- Guards the leading edge of a foam aircraft's right wing against stubble, branches and handling.
- The foam's surface is given. Datum: the wing's root end at the leading edge. From there the edge runs almost straight for about 425 mm, then bends up into a winglet.
- The body's shoulder stands 1.2 mm inboard of the datum; nothing may enter that gap.
- The wing is 20 to 25 mm thick and flies at 11 to 16 m/s, so steps in its surface should be small.
- Mass counts: the strip lies far out on the wing.
- It meets sun, rain and wet grass, and should be easy to see.
- 1,500 a year, plus spares.

Impact falls on the first few millimetres of the wing, so the strip covers only those. It is yellow PVC film, formed to the wing's nose and glued on. A flat tape would crease where the edge curves.

One piece runs 454 mm from the root end into the winglet's bend, with no joint for grass to catch. Along the straight part it reaches about 10 mm back, above and below. The rear edges are cut straight, so the cover is wider at the root, where the leading edge curves forward, and narrower at the tip.

The film is 0.25 mm thick. Laid flat, the strip is about 25 mm wide, so each further 0.1 mm would add 454 x 25 x 0.1 mm³, or about 1.6 g, to the wing. The step at its rear edge is the film's own thickness.

The model, in CadQuery:

```python
"""Right edge strip.

x runs outboard along the straight part of the leading edge, y forward and z up. The origin is near mid-span: the wing's root end
at the leading edge lies about 255 mm inboard of it and 12 mm forward."""

import math
import cadquery as cq

SHOULDER = (92, -102)
SPLIT = 3  # height from which the winglet's toe-in grows
AEROFOIL = [(0, 0, 0), (0.003, 0.08, -0.06), (0.0125, 0.165, -0.115), (0.05, 0.36, -0.2), (0.12, 0.55, -0.26), (0.2, 0.66, -0.29), (0.3, 0.7, -0.3),
            (0.45, 0.62, -0.28), (0.6, 0.46, -0.21), (0.725, 0.33, -0.13), (0.85, 0.26, -0.02), (1, 0.27, 0.15)]
WING = [(56, 0.2, 0, -66, -378, 26), (93, 0.4, 0, -103, -397, 25.4), (110, 0.5, 0, -122, -405, 25.1), (135, 0.6, 0, -143, -418, 24.7),
        (170, 0.8, 0, -167, -435, 24.2), (300, 1.5, 0, -251.5, -500, 22.1), (425, 2.1, 0, -333, -562, 20.2), (440, 2.2, 0, -343, -570, 20),
        (451, 2.8, 8, -352, -575, 19.5), (459, 6, 28, -362, -577, 17.5), (465, 13, 52, -376, -578, 14.5), (469.5, 24, 72, -398, -578, 12),
        (473.5, 39, 85, -427, -579, 10), (477.5, 56, 90, -460, -579, 9)]
SWEEP, HINGE_SWEEP, HINGE_CHORD, EDGE = 33, 28, 0.725, 3.1
HINGE_AT = (70, -310, 8.2)
FILM = 0.25
STRIP_WRAP, STRIP_GAP, STRIP_END = 10, 1.2, 199


def sin(degrees):
    return math.sin(math.radians(degrees))


def cos(degrees):
    return math.cos(math.radians(degrees))


def tan(degrees):
    return math.tan(math.radians(degrees))


LEADING_EDGE = cq.Plane((WING[5][0], WING[5][3], 0), (cos(SWEEP), -sin(SWEEP), 0), (0, 0, 1))


def faired(rows, count, step):
    """Rows at even steps, on curves that pass through the given ones and never overshoot them."""
    knots = [0]
    for a, b in zip(rows, rows[1:]):
        knots.append(knots[-1] + math.dist(step(a), step(b)))
    rates = [[(v - u) / (t - s) for u, v in zip(a, b)] for a, b, s, t in zip(rows, rows[1:], knots, knots[1:])]
    slopes = [rates[0], *([2 * p * q / (p + q) if p * q > 0 else 0 for p, q in zip(a, b)] for a, b in zip(rates, rates[1:])), rates[-1]]
    even = []
    for s in (knots[-1] * k / count for k in range(count + 1)):
        k = min(sum(knot <= s for knot in knots) - 1, len(rows) - 2)
        h = knots[k + 1] - knots[k]
        t = (s - knots[k]) / h
        even.append([(1 + 2 * t) * (1 - t) ** 2 * a + t * (1 - t) ** 2 * h * p + t * t * (3 - 2 * t) * b + t * t * (t - 1) * h * q
                     for a, b, p, q in zip(rows[k], rows[k + 1], slopes[k], slopes[k + 1])])
    return even


def thickened(sections, normals, film):
    """The sections of a skin with a film laid on it; each stays flat."""
    laid = []
    for k, (row, normal) in enumerate(zip(sections, normals)):
        along = [(b - a).normalized() for a, b in zip(sections[max(k - 1, 0)], sections[min(k + 1, len(sections) - 1)])]
        outward = [(row[min(j + 1, len(row) - 1)] - row[max(j - 1, 0)]).cross(along[j]).normalized() for j in range(len(row))]
        shift = sum(n.dot(normal) for n in outward) / len(row)
        laid.append([p + (n + a * ((shift - n.dot(normal)) / a.dot(normal))) * film for p, n, a in zip(row, outward, along)])
    return laid


def aerofoil(x, z, roll, front, rear, thick):
    """A wing section from the trailing edge, under the wing and back over it. The winglet's trailing edge is blunter, and toes in."""
    up = cq.Vector(-sin(roll), 0, cos(roll))
    hinge = HINGE_AT[1] - (x - HINGE_AT[0]) * tan(HINGE_SWEEP)
    hinge += (front + HINGE_CHORD * (rear - front) - hinge) * min(roll / 50, 1)
    blunt, toe = (EDGE + 1.4 * sin(roll) - 0.12 * thick) / 2, (z - SPLIT) * sin(roll) / 16
    y = lambda s: front + (hinge - front) * s / HINGE_CHORD if s < HINGE_CHORD else hinge + (rear - hinge) * (s - HINGE_CHORD) / (1 - HINGE_CHORD)
    place = lambda s, height: cq.Vector(x, y(s), z) + up * (height + toe * s * s)
    return [place(s, low * thick - blunt * s ** 6) for s, _, low in AEROFOIL[:0:-1]] + [place(s, high * thick + blunt * s ** 6) for s, high, _ in AEROFOIL]


def wing_skin(film, chord):
    """The share of the right wing's skin that lies nearest the leading edge."""
    rows = faired(WING, 40, lambda row: (row[0], row[1], row[3] / 2))
    sections = thickened([aerofoil(*row) for row in rows], [cq.Vector(cos(row[2]), 0, sin(row[2])) for row in rows], film)
    marks = [-math.sqrt(row[0]) for row in AEROFOIL[:0:-1]] + [math.sqrt(row[0]) for row in AEROFOIL]
    wires = []
    for row in sections:
        whole = cq.Edge.makeSpline(row, parameters=marks)
        points = [whole.positionAt(math.sqrt(chord) * k / 8, mode="parameter") for k in range(-8, 9)]
        curve = cq.Edge.makeSpline(points, parameters=list(range(17)))
        wires.append(cq.Wire.assembleEdges([curve, cq.Edge.makeLine(curve.endPoint(), curve.startPoint())]))
    return cq.Solid.makeLoft(wires)


def leading_edge(film, more):
    root = LEADING_EDGE.toLocalCoords(cq.Vector(*SHOULDER)).x + STRIP_GAP
    x0, x1, y0, y1 = root - more, STRIP_END + more, -STRIP_WRAP - more, 40
    span = cq.Workplane("XY").box(x1 - x0, y1 - y0, 50, centered=False).translate((x0, y0, -20))
    return cq.Workplane(obj=LEADING_EDGE.toLocalCoords(wing_skin(film, 0.17))).intersect(span)


def make_right_edge_strip():
    return leading_edge(FILM, 0).cut(leading_edge(0, 2))


result = make_right_edge_strip()
```
